Two limit switches ride under the carriage of a robot track and sense steel flags on the bed. Design the bracket that holds one of them. Heights are measured down from the carriage plate's underside, lengths along the track from the switch's axis. The switch is an upright M12 x 1 cylinder, 36 mm long, held by two thin nuts 18 mm across flats; it senses at up to 4 mm. The flags' tops pass 59.5 mm down. The plate has two M6 threads at 44 and 64 mm along, reached only from below. To one side, 16 mm from the axis, stands a fixed sheet whose top edge is 37 mm down. There is no load but the switch's 25 g and the carriage's jolts. We fit 300 a year.

The switch's face should stand about 2 mm over the flags, half its range, so its body spans 21.5 to 57.5 mm below the plate. A shelf near the middle of that length holds it best. Its top lies 39 mm down, and the two nuts set the height.

The bracket is a strip of 3 mm S235, laser-cut, bent twice into a Z and zinc-plated. The upper leg and the shelf point in opposite directions, so both M6 screws can be driven straight up without meeting the shelf.

The strip is 24 mm wide. That supports the nuts over their flats and leaves 4 mm to the fixed sheet. The 12.5 mm hole leaves 5.75 mm of metal on each side. The upright stands 22 mm from the switch's axis, which leaves room to turn the nuts.

CAD program (CadQuery, mm):

```python
"""Sensor bracket. z runs up from the floor, with the carriage plate's underside at 377; y runs along the track from the switch's axis, with the screws toward -y."""

import cadquery as cq

CLEAR = {3: 3.4, 4: 4.5, 5: 5.5, 6: 6.6, 8: 9, 10: 11, 12: 13.5, 16: 17.5}

BEAM_H = 180
BEAM_Z = 112
BEAM_TOP = BEAM_Z + BEAM_H
PAD_T = 15.5
PAD_TOP = BEAM_TOP + PAD_T
BLOCK_H = 42
RISER_H = 27.5
RISER_Z = PAD_TOP + BLOCK_H
FLAG_X = (-193, -169)
DECK_UNDER = RISER_Z + RISER_H
SENSOR_SHELF = 338
SENSOR_T = 3
SENSOR_ARM = [
    (-75, DECK_UNDER - SENSOR_T),
    (-25, DECK_UNDER - SENSOR_T),
    (-25, SENSOR_SHELF - SENSOR_T),
    (15, SENSOR_SHELF - SENSOR_T),
    (15, SENSOR_SHELF),
    (-25 + SENSOR_T, SENSOR_SHELF),
    (-25 + SENSOR_T, DECK_UNDER),
    (-75, DECK_UNDER),
]
SENSOR_FEET = [(0, -64), (0, -44)]
SENSOR_HOLES = [(0, 0)]


def corners(*indices):
    """Selects the long edges at these corners of the section."""
    first, second = [cq.selectors.NearestToPointSelector((0, *SENSOR_ARM[i])) for i in indices]
    return first + second


# the folded strip; each inside radius is one thickness
bracket = (
    cq.Workplane("YZ")
    .polyline(SENSOR_ARM)
    .close()
    .extrude((FLAG_X[1] - FLAG_X[0]) / 2, both=True)
    .edges(corners(1, 5))
    .fillet(SENSOR_T)
    .edges(corners(2, 6))
    .fillet(2 * SENSOR_T)
)

bracket = (
    bracket.copyWorkplane(cq.Workplane("XY", origin=(0, 0, DECK_UNDER)))
    .pushPoints(SENSOR_FEET)
    .hole(CLEAR[6])
    .copyWorkplane(cq.Workplane("XY", origin=(0, 0, SENSOR_SHELF)))
    .pushPoints(SENSOR_HOLES)
    .hole(12.5)
)

result = bracket
```
